Over each suction valve of a compressor stands a small air actuator. This part is its housing, and also locks and seals the hollow screw that clamps the valve.

Heights are from the top of its gasket, on the screw's axis:
- Screw end: M36 x 1.5, 11.5 mm high. Gasket: 43 x 36.3 mm copper. Torque: about 110 Nm.
- Piston: 11.94 mm stem, with a head 20 mm wide and 4 mm thick whose top rests at 35 mm. It travels 2 mm down and must not bottom.
- Diaphragm: clamped at 35 mm under a cover, with a free width of 30 mm. The air below it must escape to the inlet.
- Cover: four M5 screws on a 22 mm radius, reaching 7.7 mm into this part; 8 bar above the diaphragm.
- Neighbour, 48 mm away: a cap 45 mm wide up to 17 mm, then a 32 mm hexagon up to 31 mm.
- Hot, oily air.

2,000 a year.

A wide top on a narrow neck, threaded inside, would waste much bar. I cast it in iron on its side round a core and turn it from both ends.

The neck is 43 mm wide, like the gasket. The flange begins 19 mm up, above the neighbour's shoulder. It is a square, 45 mm across flats with corners cut to 56 mm: the screws sit in the corners and a spanner grips the flats.

The socket is 13 mm deep for the 11.5 mm screw end, with a relief for the threading tool. Its mouth is bevelled to 39 mm, which leaves a narrow land on the copper.

On top, the 30 mm chamber is 6.4 mm deep: 4 for the piston's head, 2 for travel and 0.4 spare. Its edge is rounded to spare the diaphragm. Below it a 12 mm reamed bore guides the stem over 15.6 mm with 0.06 mm of play. A 3 mm hole vents the chamber to the inlet. The M5 threads are 9 mm deep.

The model, in CadQuery:

```python
"""Unloader body."""

from math import radians, tan
import cadquery as cq

THREAD_D = 36
LIFT = 1.2
LAND_BORE = 39
LAND_BEVEL = 30
RELIEF_D = 36.5
RELIEF_W = 3
BODY_SOCKET = 13
NECK_D, NECK_H, NECK_BEVEL, GROOVE_D, GROOVE_W, BODY_H = 43, 19, 1, 39, 3, 35
SQUARE, CORNERS_D, CORNERS_FOOT_D, CORNER_BLEND, SCREW_R = 45, 56, 48.5, 6, 22
CHAMBER_D = 30
CHAMBER_EDGE = 0.8
GUIDE_D, VENT_D, VENT_R = 12, 3, 10
TAP_DRILL, TAP_DEPTH, DRILL_DEPTH = 4.2, 9, 11
PISTON_T = 4
FINGER_GAP = 0.8
STROKE, SPARE_STROKE = FINGER_GAP + LIFT, 0.4  # the piston's travel, and the gap then left under its head
SCREW_D = 5
COVER_SCREWS = [(SCREW_R, 0), (0, SCREW_R), (-SCREW_R, 0), (0, -SCREW_R)]


def turned(*outline):
    """A round body about Z from its half section (diameter, z)."""
    points = [(d / 2, z) for d, z in outline]
    return cq.Workplane("XZ").polyline(points).close().revolve(360, (0, 0), (0, 1))


def socket(depth):
    """The thread for the hollow screw, above a foot at z = 0; the bevel leaves a narrow land for the gasket"""
    bevel, relief = (LAND_BORE - THREAD_D) / 2 * tan(radians(LAND_BEVEL)), depth - RELIEF_W
    return turned((0, 0), (LAND_BORE, 0), (THREAD_D, bevel), (THREAD_D, relief), (RELIEF_D, relief), (RELIEF_D, depth), (0, depth))


def unloader_flange():
    square = (
        cq.Workplane("XY", origin=(0, 0, NECK_H))
        .box(SQUARE, SQUARE, BODY_H)
        .rotate((0, 0, 0), (0, 0, 1), 45)
    )
    return (
        turned((0, NECK_H), (CORNERS_FOOT_D, NECK_H), (CORNERS_D, BODY_H), (0, BODY_H))
        .intersect(square)
        .edges()
        .filter(lambda e: NECK_H + 1 < e.Center().z < BODY_H - 1)
        .fillet(CORNER_BLEND)
    )


flange, room = unloader_flange(), socket(BODY_SOCKET)
groove = NECK_H - GROOVE_W
neck = turned((0, 0), (NECK_D, 0), (NECK_D, groove - NECK_BEVEL), (NECK_D - 2 * NECK_BEVEL, groove),
              (GROOVE_D, groove), (GROOVE_D, NECK_H), (0, NECK_H))
body = (
    flange.union(neck)
    .cut(room)
    .copyWorkplane(cq.Workplane("XY", origin=(0, 0, BODY_H)))
    .pushPoints([(0, 0)])
    .cboreHole(GUIDE_D, CHAMBER_D, PISTON_T + STROKE + SPARE_STROKE)
    .edges(cq.selectors.NearestToPointSelector((0, 0, BODY_H)))
    .fillet(CHAMBER_EDGE)
)
result = (
    body.copyWorkplane(cq.Workplane("XY", origin=(0, 0, BODY_H)))
    .pushPoints([(VENT_R, 0)])  # vents the diaphragm's underside to the inlet
    .hole(VENT_D)
    .pushPoints(COVER_SCREWS)
    .cboreHole(TAP_DRILL, SCREW_D, TAP_DEPTH, DRILL_DEPTH)
)
```
